Two arches carry compass and mast over the deck of a small survey boat. This is the arch's leg on the starboard side; 60 are needed a year.

Datum: top of the leg's foot, where the web's outer face meets it; the arch's middle is y = 0, y aft.
- Foot: two M8 bolts 20 mm outboard, at y = -36.5 and 81.5, under a clamping bracket 30 x 145 mm.
- Top: underside of a cross member at 277.5 mm height. Two M6 bolts stand 118 mm inboard, at y = ±28. The member's side lips are 94 mm apart inside and reach down to 263.5 mm.
- The leg leans 19° inboard and is at most 100 mm wide.
- A stay joins the web with one M5, 21 mm up the slope.
- The deck steps up inboard of the leg. At the leg's aft edge the step is about 18 mm inboard at the datum's height, and 35 mm at its top, 31.5 mm higher.
- Load at the foot: 188 N up or down with 64 N sideways, from a push on the mast.
- Salt spray.

The foot load points atan(64/188) = 19° from upright, along the leg's own lean. The leg is therefore mostly pushed or pulled along its length, and 3 mm aluminium sheet is enough. It is laser cut, given three bends and powder coated.

One bend turns the sole outboard under the clamping bracket, and one turns the head inboard under the cross member. The third makes a 22 mm flange down the aft edge, which stiffens the web against buckling. Over its lowest 44 mm the flange narrows to 8 mm, to pass the deck's step.

The sole matches the bracket at 30 x 145 mm, with 9 mm holes. The head strip is 84 mm wide and passes between the lips. Web edges and flange stop at 263 mm, half a millimetre below them.

Two elliptical windows, 88 x 66 mm, lighten the web and leave 17 mm on either side. A 5.5 mm hole takes the stay.

The model, in FreeCAD:

```python
"""Starboard leg."""

import math
import FreeCAD as App
import Part
from FreeCAD import Vector

CLEAR = {3: 3.4, 4: 4.5, 5: 5.5, 6: 6.6, 8: 9}  # clearance holes, ISO 273 medium
BOSS_H = 1.5
SHEET, BEND_R = 3, 4  # all bent pieces
DECK_Z = 430
ARCH_W = 100
GANTRY_Z = 715
LEG_X, LEG_LEAN, LEG_FLANGE = 346, 19, 22
LEG_Z = DECK_Z + BOSS_H + SHEET  # top of the leg's sole
LEG_H = GANTRY_Z - SHEET - LEG_Z
LEG_HOLE, LEG_HOLE_AT = (88, 66), (82, 226)  # ellipses, and their places along the leg
LEG_BOLT_X, LEG_BOLT_PITCH = 228, 56
LIP = 17
FOOT_W = 30
FOOT_L = 145
FOOT_X, FOOT_SHIFT, FOOT_PITCH = 366, 22.5, 118  # its centre lies FOOT_SHIFT aft of the arch's
CLEAT_BOLT = 21


def moved_in(points, by):
    """The corners of a line that runs beside the given one, to its left."""
    result = []
    for k, p in enumerate(points):
        into = (p - points[k - 1] if k else points[1] - p).normalize()
        out = (points[k + 1] - p).normalize() if k + 1 < len(points) else into
        shift = Vector(-into.y - out.y, into.x + out.x, 0) * (by / (1 + into.dot(out)))
        result.append(p + shift)
    return result


def rounded(points, radii):
    """A polygon with a radius at each corner."""
    corners = []
    for k, (p, radius) in enumerate(zip(points, radii)):
        if not radius:
            corners.append((p, None, p))
            continue
        back = (points[k - 1] - p).normalize()
        ahead = (points[(k + 1) % len(points)] - p).normalize()
        half = back.getAngle(ahead) / 2
        run = radius / math.tan(half)
        middle = p + (back + ahead).normalize() * (radius / math.sin(half) - radius)
        corners.append((p + back * run, middle, p + ahead * run))
    edges = []
    for k, (start, middle, end) in enumerate(corners):
        edges.append(Part.LineSegment(corners[k - 1][2], start).toShape())
        if middle is not None:
            edges.append(Part.Arc(start, middle, end).toShape())
    return Part.Face(Part.Wire(edges))


def bent(middle):
    """The section of bent sheet along its middle line."""
    middle = [Vector(x, y, 0) for x, y in middle]
    turns = [(b - a).cross(c - b).z > 0 for a, b, c in zip(middle, middle[1:], middle[2:])]
    inner = [0, *(BEND_R + SHEET * (not left) for left in turns), 0]
    outer = [0, *(BEND_R + SHEET * left for left in turns), 0]
    return rounded(moved_in(middle, -SHEET / 2) + moved_in(middle, SHEET / 2)[::-1], outer + inner[::-1])


LEAN = math.radians(LEG_LEAN)


def leg_face(side):
    """The outer face of a leg's web, from its foot: x along the boat, y up the leg, z outward."""
    along = Vector(0, side, 0)
    up = Vector(-side * math.sin(LEAN), 0, math.cos(LEAN))
    outward = Vector(side * math.cos(LEAN), 0, math.sin(LEAN))
    return App.Placement(Vector(0, 0, 0), App.Rotation(along, up, outward, "ZXY"))


def in_web(depth, z):
    """The point at height z that lies so deep inside the web's outer face."""
    return (-depth / math.cos(LEAN) - z * math.tan(LEAN), z)


def gantry_leg(edge):
    """A leg as it stands to port, with its flange along the front (-1) or the aft (1) edge."""
    web, low, top = leg_face(1), 8, (LEG_H - LIP + SHEET - 0.5)
    high, side = top / math.cos(LEAN), ARCH_W / 2 - SHEET / 2
    inner = LEG_BOLT_X - 12 - LEG_X

    # sole, web and head
    half = ARCH_W / 2 - SHEET - BEND_R - 1
    leg = bent([
        (FOOT_X + FOOT_W / 2 - LEG_X, -SHEET / 2),
        in_web(SHEET / 2, -SHEET / 2),
        in_web(SHEET / 2, LEG_H - SHEET / 2),
        (inner, LEG_H - SHEET / 2),
    ]).extrude(Vector(0, 0, 2 * half))
    leg.Placement = App.Placement(Vector(0, half, 0), App.Rotation(Vector(1, 0, 0), 90))

    # web and flange
    flange = bent([
        (edge * side, LEG_FLANGE),
        (edge * side, SHEET / 2),
        (-edge * ARCH_W / 2, SHEET / 2),
    ]).extrude(Vector(0, 0, high - low))
    flange.Placement = web * App.Placement(Vector(0, low, 0), App.Rotation(Vector(1, 0, 0), -90))
    leg = leg.fuse(flange).removeSplitter()

    # the flange runs out toward the sole
    corners = [(low, -8), (low, -LEG_FLANGE), (low + 44, -LEG_FLANGE), (low, -8)]
    runout = Part.Face(Part.makePolygon([Vector(-ARCH_W, y, z) for y, z in corners]))
    runout = runout.extrude(Vector(2 * ARCH_W, 0, 0))
    runout.Placement = web
    leg = leg.cut(runout)

    # the sole is as long as the foot bracket
    x, y = FOOT_X - LEG_X, FOOT_SHIFT
    corners = [(-1, -1), (1, -1), (1, 1), (-1, 1)]
    sole = rounded([Vector(x + i * FOOT_W / 2, y + j * FOOT_L / 2, 0) for i, j in corners], [2] * 4)
    leg = leg.fuse(sole.extrude(Vector(0, 0, -SHEET))).removeSplitter()

    down = Vector(0, 0, -1)
    holes = []
    bolt = Part.makeCylinder(CLEAR[5] / 2, SHEET + 1, Vector(0, CLEAT_BOLT, -SHEET - 1))
    bolt.Placement = web * bolt.Placement
    holes.append(bolt)
    for at in LEG_HOLE_AT:
        ellipse = Part.Ellipse(Vector(0, at + LEG_HOLE[0] / 2, 0), Vector(LEG_HOLE[1] / 2, at, 0), Vector(0, at, 0))
        hole = Part.Face(Part.Wire([ellipse.toShape()])).extrude(Vector(0, 0, -SHEET - 1))
        hole.Placement = web
        holes.append(hole)
    for j in (-1, 1):
        holes.append(Part.makeCylinder(
            CLEAR[8] / 2, SHEET + 1, Vector(FOOT_X - LEG_X, FOOT_SHIFT + j * FOOT_PITCH / 2, 0), down))
        holes.append(Part.makeCylinder(
            CLEAR[6] / 2, SHEET + 1, Vector(LEG_BOLT_X - LEG_X, j * LEG_BOLT_PITCH / 2, LEG_H), down))
    for hole in holes:
        leg = leg.cut(hole)
    return leg


leg = gantry_leg(1).mirror(Vector(0, 0, 0), Vector(1, 0, 0))

result = leg
Part.show(result)
```
